Frame for the 180 µm polyester mesh, 0.3 mm thick, between a pool robot's dirt tray and its pump. Datum: the tray's rim, on the robot's centre; y points to the rear.

- Flow: 3,600 L/h upward, at a suction of about 2 kPa.
- Tray: a rebate 2 mm deep runs round the rim. The dirt space inside it is 222 mm wide.
- A sealed pod hangs through the frame. It is 53 mm wide, with a round front end at y = -26.5 and a rear end at y = 114.5. Its flange's underside is at +35 mm, and no dirt may pass there.
- Room above: up to +48 mm, but only up to +26 mm between 3 and 10.5 mm from the pod's sides, all round. The shell's walls come down to the rim round this room: at y = ±105.2 mm, or ±127.2 mm in the middle, and along the sides at about x = ±107 mm near the ends and ±110.5 mm in the middle. Behind the middle of each side wall there is room again, from x = ±113 mm to the ledges named below.
- Two pegs of 3.4 mm stand at x = ±121, y = -60.
- With the tray off, the frame must hang from two ledges at x = ±118, +16.2 mm high, and pull out by hand.
- 50,000 a year.

Slow flow through the mesh keeps it from clogging, so the frame is a hat with panes in its roof and walls. Thirteen panes give about 35,000 mm², and 0.001 m³/s crosses them at 0.03 m/s.

I mould ABS round the die-cut panes. That seals every edge without glue, and the flow presses the wall panes against their frames. The walls are 2 mm thick and lean 9°, so the core draws and the wall panes lie flat on it.

The roof reaches +46 mm. A lower step at +25 mm clears the pod's flange, and a collar rises from it to meet the flange's underside. Suction keeps that joint shut.

A 2 mm flange lies in the tray's rebate, with a skirt inside the tray. Holes of 4.2 mm fit the pegs loosely. Two sprung catches, 10 mm wide and 1.9 mm thick, lap the ledges by 0.8 mm and let go at a pull.

CAD program (FreeCAD, mm):

```python
"""Filter frame. Moulded round its panes, which the flow presses against the walls.
Z = 57 is the tray's rim. The latch brackets are the two ledges that the frame hangs from."""

import math
import FreeCAD as App
import Part
from FreeCAD import Vector

SEAM = 57
HULL = [(114.5, 0, 1500), (111, 100, 1200), (101, 194, 31), (50, 223, 36)]
BULGE_X = 141
BULGE = [(100, -91, 0), (BULGE_X, -66, 14), (BULGE_X, 66, 14), (100, 91, 0)]
BAY_Y, BAY_NOSE_Y = 110, 132  # where the tray meets the end covers, at the sides and in the middle
BAY_NOSE = [(56, BAY_Y, 14), (36, BAY_NOSE_Y, 16)]
FILTER_PEG = (121, -60)
LATCH_Z = 69
LATCH_R = 4.2
LATCH_W = 98
BRACKET_BACK = 118
LATCH_TOP = LATCH_Z + LATCH_R
RECESS_X = 123
FILTER_WALL, FILTER_TOP, FILTER_LEAN, MESH_T = 2, 103, math.tan(math.radians(9)), 0.3
LEDGE_Z, TRAY_LIP, FLANGE_PLAY = SEAM - FILTER_WALL, 1.2, 0.3  # the filter's flange lies in a rebate of the tray
INNER_WALL_X = 111
HAT_X, HAT_Y, HAT_NOSE_Y = 101, 103, 125
HAT = [(HAT_X, HAT_Y, 10), (53, HAT_Y, 10), (33, HAT_NOSE_Y, 12)]
SILL, LINTEL = 63, 96
PLINTH_Z, PLINTH_X = 82, 38
CATCH_X, CATCH_W, CATCH_T, CATCH_LAP = BRACKET_BACK - 0.6, 10, 1.9, 0.8  # the filter's catches on the latch brackets
POD_X = 26.5
POD_END = 114.5
POD_TOP = 96
FLANGE_T = 4

XY = App.Placement()
XZ = App.Placement(Vector(0, 0, 0), App.Rotation(Vector(1, 0, 0), 90))


def mirrored(half):
    """Corners of the +X half, then their images."""
    return [*half, *((-x, y, *rest) for x, y, *rest in reversed(half) if x)]


def quartered(quarter):
    """Corners of the quarter at +X +Y and their images in both axes, in order round the outline."""
    return mirrored([*((x, -y, *rest) for x, y, *rest in reversed(quarter) if y), *quarter])


def oblong(x0, x1, y0, y1, radius=0):
    return [(x0, y0, radius), (x1, y0, radius), (x1, y1, radius), (x0, y1, radius)]


def grown(corners, grow):
    """The corners of the outline that lies `grow` further out."""
    points, out = [Vector(c[0], c[1], 0) for c in corners], []
    way = math.copysign(1, sum(a.cross(b).z for a, b in zip(points, points[1:] + points[:1])))
    for k, corner in enumerate(corners):
        come, go = (points[k] - points[k - 1]).normalize(), (points[(k + 1) % len(points)] - points[k]).normalize()
        at = points[k] + (come + go).cross(Vector(0, 0, way)) * (grow / (1 + come.dot(go)))
        radius = corner[2] if len(corner) > 2 else 0
        out.append((at.x, at.y, radius and max(radius + grow * math.copysign(1, way * come.cross(go).z), 0.3)))
    return out


def sketch(corners, grow=0.0, on=XY, height=0.0):
    """A closed wire of lines and tangent arcs, at a height over a plane."""
    corners = grown(corners, grow)
    points, ends, edges = [Vector(x, y, height) for x, y, _ in corners], [], []
    for k, (_, _, radius) in enumerate(corners):
        back, on_to = (points[k - 1] - points[k]).normalize(), (points[(k + 1) % len(points)] - points[k]).normalize()
        half = math.acos(back.dot(on_to)) / 2
        reach, bow = radius / math.tan(half), radius / math.sin(half) - radius
        arc = (points[k] + back * reach, points[k] + (back + on_to).normalize() * bow, points[k] + on_to * reach)
        ends.append([on.multVec(point) for point in arc])
    for k, arc in enumerate(ends):
        if (arc[0] - ends[k - 1][2]).Length > 1e-6:
            edges.append(Part.LineSegment(ends[k - 1][2], arc[0]).toShape())
        if corners[k][2]:
            edges.append(Part.Arc(*arc).toShape())
    return Part.Wire(edges)


def drafted(corners, *levels, on=XY):
    """Feature: an outline lofted straight through levels of (height, growth)."""
    return Part.makeLoft([sketch(corners, grow, on, height) for height, grow in levels], True, True)


def straight(corners, start, end, grow=0.0, on=XY):
    """Feature: an outline extruded from one height to another."""
    return Part.Face(sketch(corners, grow, on, start)).extrude(on.Rotation.multVec(Vector(0, 0, end - start)))


def rounds(places, z0, z1, d0, d1=None):
    """Feature: a round boss or hole at each place, d0 across at z0 and d1 at z1."""
    feet = [Vector(x, y, z0) for x, y, *_ in places]
    if d1:
        return [Part.makeCone(d0 / 2, d1 / 2, z1 - z0, foot) for foot in feet]
    return [Part.makeCylinder(d0 / 2, z1 - z0, foot) for foot in feet]


SIDES = (1, -1)


def hull_side(y):
    """Half the hull's width at the seam, on the straight beside a wheel."""
    (x0, y0, _), (x1, y1, _) = HULL[1:3]
    return x0 + (x1 - x0) * (abs(y) - y0) / (y1 - y0)


def tray_plan(recess=RECESS_X, ear_x=BULGE_X, ear_y=LATCH_W / 2 + 0.6, ear_r=BULGE[2][2]):
    """Outline of the tray, with an ear on each side of both latches."""
    (x0, y0, _), (x1, y1, _) = BULGE[3], BULGE[2]
    slant, root = lambda x: y0 + (y1 - y0) * (x - x0) / (x1 - x0), 111.3
    return quartered([(recess, ear_y, 3), (ear_x, ear_y, 3), (ear_x, slant(ear_x), ear_r), (root, slant(root), 3),
                      (hull_side(BAY_Y) - 0.2, BAY_Y - 0.3, 4), *((x, y - 0.3, r) for x, y, r in BAY_NOSE)])


FLANGE = grown(tray_plan(RECESS_X - 1.4, 131.5, LATCH_W / 2 + 2, 5.5), -TRAY_LIP - FLANGE_PLAY)  # the filter's
PLINTH = mirrored([(16, -PLINTH_X, 10), (PLINTH_X, -16, 10), (PLINTH_X, 150, 0)])
SKIRT = quartered([(INNER_WALL_X - 0.6, 67, 3), (104.5, 73, 3), (104.5, HAT_Y + 2.5, 8), (54, HAT_Y + 2.5, 12), (34, HAT_NOSE_Y + 2.5, 13)])
ROOF_PANES = [[(5, -44, 4), (5, -111, 5), (29, -111, 8), (48, -89, 10), (86, -89, 9), (86, -6, 8), (47, -6, 6), (47, -20, 8), (22, -44, 8)],
              oblong(47, 86, 6, 89, 8)]
ROOF_MESH_Z, ROOF_LAP, ROOF_BEAD = FILTER_TOP - 1.6, 2, 0.6  # the panes run so far into the roof, over a bead of that height
SIDE_WINDOW, NOSE_WINDOW, CORNER_WINDOW = 84, 48, 26
WINDOWS = (*(((x, y), 0 if x > 0 else 180, SIDE_WINDOW) for x, y in quartered([(HAT_X, 48)])), ((0, -HAT_NOSE_Y), 270, NOSE_WINDOW),
           *(((x, y), 90 if y > 0 else 270, CORNER_WINDOW) for x, y in quartered([(74, HAT_Y)])))  # foot, facing, width
PANE_LAP = 2.5
CATCH_TIP = (BRACKET_BACK + CATCH_LAP, LATCH_TOP + CATCH_LAP + 0.1)
CATCH = [(CATCH_X - 0.2, SEAM), (CATCH_X, LATCH_TOP - 0.5), CATCH_TIP, (CATCH_X, LATCH_TOP + 4.5), (CATCH_X - CATCH_T + 0.2, LATCH_TOP + 4.5),
         (CATCH_X - CATCH_T - 0.2, SEAM)]


def pod_outline():
    return mirrored([(POD_X, -POD_X, POD_X), (POD_X, POD_END, 9)])


def hat_growth(z):
    return (SEAM - z) * FILTER_LEAN


def window_plane(foot, facing):
    """The upright plane through the foot of a filter wall: X runs along it, Y is the height."""
    return App.Placement(Vector(*foot, 0), App.Rotation(Vector(0, 0, 1), facing + 90) * App.Rotation(Vector(1, 0, 0), 90))


def pane_plane(foot, facing):
    """The inside of a filter wall, in which its pane lies flush: X runs along it, Y up it."""
    lean = App.Rotation(Vector(1, 0, 0), -math.degrees(math.atan(FILTER_LEAN)))
    return window_plane(foot, facing) * App.Placement(Vector(0, SEAM, -FILTER_WALL), lean)


def window(width):
    return oblong(-width / 2, width / 2, SILL, LINTEL, 3)


def pane_outline(width):
    return oblong(-width / 2 - PANE_LAP, width / 2 + PANE_LAP, SILL - SEAM - PANE_LAP, LINTEL - SEAM + PANE_LAP + 0.5, 3)


roof, panes = FILTER_TOP - FILTER_WALL, [[(way * x, y, r) for x, y, r in pane] for pane in ROOF_PANES for way in SIDES]

room = drafted(quartered(HAT), *((z, hat_growth(z) - FILTER_WALL) for z in (LEDGE_Z, roof)))
room = room.cut(drafted(PLINTH, (PLINTH_Z - FILTER_WALL, FILTER_WALL), (FILTER_TOP, FILTER_WALL + 0.8)))

frame = drafted(quartered(HAT), (SEAM, 0), (FILTER_TOP, hat_growth(FILTER_TOP)))
frame = frame.cut(drafted(PLINTH, (PLINTH_Z, 0), (FILTER_TOP, 0.8)))
frame = frame.fuse(straight(FLANGE, LEDGE_Z, SEAM))
frame = frame.cut(room)

# skirt under the flange
skirt = straight(SKIRT, LEDGE_Z - 1, LEDGE_Z).cut(straight(SKIRT, LEDGE_Z - 1, LEDGE_Z, -1.2))
frame = frame.fuse(skirt)

# the collar shuts on the pod's flange, and the suction keeps it there
frame = frame.fuse(drafted(pod_outline(), (PLINTH_Z, 2.3), (POD_TOP - FLANGE_T, 2.1)))

beads = [straight(pane, roof - ROOF_BEAD, roof, ROOF_LAP) for pane in panes]
buttons = mirrored([(PLINTH_X + 9.5, 0)])  # where the roof's bars meet the plinth
frame = frame.multiFuse(beads + rounds(buttons, roof - 2, roof, 9, 11.6)).removeSplitter()
frame = frame.cut(rounds(buttons, roof, FILTER_TOP, 6, 8.6))

for way in SIDES:  # catches that keep the filter in the shell while the tray is off
    frame = frame.cut(straight(oblong(way * (CATCH_X - 0.2), way * RECESS_X, -CATCH_W / 2 - 0.2, CATCH_W / 2 + 0.2), LEDGE_Z, SEAM))
    catch = straight([(way * x, z) for x, z in CATCH], -CATCH_W, CATCH_W, on=XZ)
    catch = catch.common(drafted(oblong(way * 100, way * 130, -CATCH_W / 2, CATCH_W / 2), (SEAM, 0), (80, -0.25)))
    frame = frame.fuse(catch)

openings = [drafted(pod_outline(), (PLINTH_Z - FILTER_WALL, 0.45), (POD_TOP - FLANGE_T, 0.25))]
openings += rounds(mirrored([FILTER_PEG]), LEDGE_Z, SEAM, 4.2)
for pane in panes:
    openings.append(straight(pane, roof - ROOF_BEAD, FILTER_TOP))
    openings.append(straight(pane, ROOF_MESH_Z, ROOF_MESH_Z + MESH_T, ROOF_LAP))
for foot, facing, width in WINDOWS:
    openings.append(straight(pane_outline(width), -0.2, MESH_T, on=pane_plane(foot, facing)))
    openings.append(straight(window(width), -9, 0.5, on=window_plane(foot, facing)))

result = frame.cut(openings).removeSplitter()
Part.show(result)
```
